We need the piece that stands each leg of a welded robot frame on a concrete floor.

- Leg: a steel tube 80 mm square, upright, centred on the foot. Its top is closed by welding.
- Floor: M16 anchors, set with the frame already standing, so a spanner must get past the leg.
- Load per foot: 2 kN down and 0.5 kN sideways, both including an emergency stop of the robot.
- Room: 250 mm square on the floor.
- Dry indoor hall. The frame is painted after welding.

Quantity: 240 a year, four to a frame.

A flat plate does this job, so I laser-cut it from mild steel S235, which welds directly to the leg. It needs no bending and no tool.

The plate is 200 mm square and 12 mm thick. Under 2 kN the floor pressure is 0.05 MPa. On the 60 mm that stands out past the tube, that gives 3 × 0.05 × 60² / 12² = 4 MPa.

Four 18 mm holes for the M16 anchors lie on a 150 mm square. Their centres are 35 mm outside the lines of the tube's faces, which leaves room for washer, weld and spanner. Each hole keeps 16 mm of metal to the edge.

A fifth 18 mm hole in the middle vents the leg, which would otherwise be sealed during welding. The corners are rounded to 10 mm.

CAD program (build123d, mm):

```python
"""Foot."""

from build123d import *

FOOT_W, FOOT_T, FOOT_HOLES, FOOT_HOLE, FOOT_CORNER = 200, 12, 150, 18, 10


def corners_of(length, width):
    return [(x * length / 2, y * width / 2) for x in (-1, 1) for y in (-1, 1)]


with BuildPart() as foot:
    with BuildSketch():
        RectangleRounded(FOOT_W, FOOT_W, FOOT_CORNER)
        with Locations(corners_of(FOOT_HOLES, FOOT_HOLES)):  # for M16 floor anchors
            Circle(FOOT_HOLE / 2, mode=Mode.SUBTRACT)
        Circle(FOOT_HOLE / 2, mode=Mode.SUBTRACT)  # vents the post
    extrude(amount=FOOT_T)

result = foot.part
```
